This door closes the rear of a truck's battery box and is opened by hand at every pack change. Distances are from its upright 4 mm hinge pin, heights from the chassis. The pin stands 4 mm behind the box's rear face, in two lugs that leave a gap from 10 to 42 mm high. The doorway runs from 9 to 66 mm sideways and is 48 mm high. Two packs stand 12.5 to 62.5 mm from the pin, up to 45 mm high; their ends must be held 4.8 mm inside the box's face, against foam. Their 4.5 mm leads leave at 42.5 mm. A sliding latch with a lug 16 x 7 mm, centred at 53.5 mm and 28 mm high when shut, moves 5.5 mm toward the pin against a 2.8 mm spring. The spring lies against the door's outer face, in a groove in the latch 3.2 mm wide and 3 mm deep, and its fixed end is 26 mm from the pin. The latch hooks behind a keeper on the box, which starts 68 mm from the pin. The packs push with about 30 N, and 10,000 doors are needed a year.

The door has to press on two soft packs, let their leads out and carry its own latch. It is a 3 mm plate moulded in PA6 with 30% glass. Its top is 39 mm high, so the leads pass over it while most of each pack's end stays covered.

A smooth pad, 46 x 16 mm and 5 mm deep, reaches in to the packs and holds them against the foam. It also stiffens the plate where the 30 N acts. Two plain ribs would do both, but their tips would be sharp-edged and only 1.9 mm wide, and could cut or dent a soft lithium pack in a rough landing, which can set it on fire. The pad meets the packs with a flat of 40 x 10 mm, and its edges are rounded to 3 mm. It is hollow from outside, so its wall is 3 mm thick like the plate's, which helps it to cool flat. It reaches from 6 to 22 mm high, which leaves the latch's screw, whose head starts at 23.6 mm, free to go in from inside.

The hinge knuckle is 31.6 mm tall in its 32 mm gap, with a 4.2 mm hole. A heel on it meets the box and stops the door at 92 degrees, out of the packs' way.

The latch's lug runs in a 21.6 x 7.3 mm slot, which gives the 5.5 mm of travel, and a small block on the outside seats its spring. The mould's parting steps out to the hinge, and a single slide cores the pin's hole.

CAD program (CadQuery, mm):

```python
"""Battery door. It swings sideways; the packs' leads pass over it.

x runs rearward, y sideways and z up from the truck's origin: the hinge pin stands at x = 326, y = -33,
the door reaches from it toward -y, and the chassis is at z = 50.
"""

from math import radians, tan
import cadquery as cq

DRAFT = 0.6
SLOPE = tan(radians(DRAFT))
FLOOR = 50
LUG_X = 16
PIN_D = 4
BAY_Y = -70.5
BACK = 322
DOOR_PIN = cq.Vector(326, -33, 76)
DOOR_EDGE = -100
DOOR_TOP = 89
DOOR_T = 3
DOOR_PAD = 5
LATCH_Z = 78
LATCH_Y = -86.5
LATCH_TRAVEL = 5.5
LATCH_SEATS = (-27.5, -13.5)


def block(plane, length, width, height, r=0.5):
    """Drafted block, largest at the plane."""
    e = SLOPE * height
    base = cq.Sketch().rect(length, width).vertices().fillet(r)
    top = cq.Sketch().rect(length - 2 * e, width - 2 * e).vertices().fillet(r)
    return cq.Workplane(plane).placeSketch(base, top.moved(cq.Location(cq.Vector(0, 0, height)))).loft(ruled=True)


DOOR_IN = BACK + 0.2

face = DOOR_IN + DOOR_T
door = (
    cq.Workplane("XY", origin=(DOOR_IN, DOOR_EDGE, FLOOR + 0.5))
    .box(DOOR_T, DOOR_PIN.y - 8.5 - DOOR_EDGE, DOOR_TOP - FLOOR - 0.5, centered=False)
    .edges("|X")
    .edges("<Y or <Z")
    .fillet(2)
)

# a smooth, rounded pad presses the packs into the foam; it is hollow from outside, with a wall as thick as the plate
pad = (
    cq.Workplane("XY", origin=(DOOR_IN - DOOR_PAD, BAY_Y - 1, LATCH_Z - 14))
    .box(DOOR_PAD, 46, 16, centered=(False, True, True))
    .edges("|X or <X")
    .fillet(DOOR_T)
)
plane = cq.Plane(origin=(face, BAY_Y - 1, LATCH_Z - 14), xDir=(0, 1, 0), normal=(-1, 0, 0))
door = door.union(pad).cut(block(plane, 46 - 2 * DOOR_T, 16 - 2 * DOOR_T, DOOR_PAD))

# the latch spring's seat
seat = cq.Workplane("XY", origin=(face, LATCH_Y - LATCH_SEATS[0], LATCH_Z)).box(
    2.7, 2, 2.6, centered=(False, False, True)
)
door = door.union(seat)

knuckle = (
    cq.Workplane("XY", origin=DOOR_PIN.toTuple())
    .circle(DOOR_PIN.x - DOOR_IN)
    .extrude(LUG_X - 0.2, both=True)
    .moveTo(3.5, 2.3)
    .rect(7, 3)  # heel, which stops it open
    .extrude(LUG_X - 0.2, both=True)
    .moveTo(DOOR_IN - DOOR_PIN.x, -10)
    .rect(DOOR_T, 10, centered=False)
    .extrude(LUG_X - 0.2, both=True)
)
pin_hole = cq.Workplane("XY", origin=DOOR_PIN.toTuple()).circle((PIN_D + 0.2) / 2).extrude(20, both=True)
door = door.union(knuckle).cut(pin_hole)

slot = (
    cq.Workplane("YZ", origin=(DOOR_IN, LATCH_Y + LATCH_TRAVEL / 2, LATCH_Z))
    .slot2D(16.1 + LATCH_TRAVEL, 7.3)
    .extrude(DOOR_T)
)
door = door.cut(slot)

result = door
```
